The screw drive of a moving table is bolted on as a unit, and its mounting face must be square to the table's rails. The table's front is only 8 mm sheet steel, pulled about by welding. You are designing the face between the two.

Datum is the ball screw's axis. The unit's back is 150 wide and 130 high, with side braces at mid height that reach 290 overall. It comes with four M8 screws on a 96 mm circle, at 45 degrees to the upright, and two 8 mm dowels on the same circle, straight above and below. The screws reach 10 mm past the unit's back. The ball screw passes through the middle and needs a 40 mm opening. The front sheet has a 116 mm hole around the axis.

Thrust peaks at 3.9 kN, both ways. The frame is stress relieved before any milling. 120 a year.

The pad must hold thread, spread the thrust and be flat. It is cut by laser from 15 mm S235, welded to the front and, after stress relief, milled to 11.5 mm square to the rails. The 3.5 mm taken off covers the sheet's distortion.

Its 300 x 140 outline lies 5 mm outside the unit and its braces all round, so every edge of the unit bears on milled steel.

Four M8 threads go right through; the screws use 10 of the 11.5 mm. The two dowel holes are reamed slightly tight, so the pins stay in the pad when the unit comes off.

The screws sit 10 mm inside the rim of the front's hole, so the pad alone bridges that gap. Pull is the harder way, as only the weld round the pad's edge then holds it. The screws lie 34 mm above and below the axis, 36 mm from the long edges. Half of 3.9 kN on that lever is 70 N m. Across the unit's 150 mm, less the 40 mm opening, it gives about 29 MPa of bending, far below the 235 MPa at which the steel yields. The middle is cut out to 40 mm for the ball screw.

CAD program (CadQuery, mm):

```python
"""Y seat pad."""

import cadquery as cq

TIGHT = 0.02  # a dowel's hole is reamed so much under size
DOWEL_D = 8  # ISO 8735; seats and housings are lined up first, then reamed and pinned
SEAT_PAD_W, SEAT_PAD_H, SEAT_PAD_CIRCLE = 300, 140, 96  # the Y seat is bored on its own, and screwed to it from inside
SEAT_PAD_T = 11.5  # as milled
SCREW_WAY = 40  # the pad's opening for the ball screw
TAP = 8  # tapped holes are drawn at the thread's full diameter
EDGE = 0.5  # countersink around the reamed holes

result = (
    cq.Workplane("XY")
    .rect(SEAT_PAD_W, SEAT_PAD_H)
    .extrude(SEAT_PAD_T)
    .edges("|Z")
    .fillet(5)
    .faces(">Z")
    .workplane(origin=(0, 0, SEAT_PAD_T))
    .tag("top")
    .hole(SCREW_WAY)
    .workplaneFromTagged("top")
    .polarArray(SEAT_PAD_CIRCLE / 2, 45, 360, 4)
    .hole(TAP)
    .workplaneFromTagged("top")
    .polarArray(SEAT_PAD_CIRCLE / 2, 90, 360, 2)
    .cskHole(DOWEL_D - TIGHT, DOWEL_D + 2 * EDGE, 90)
)
```
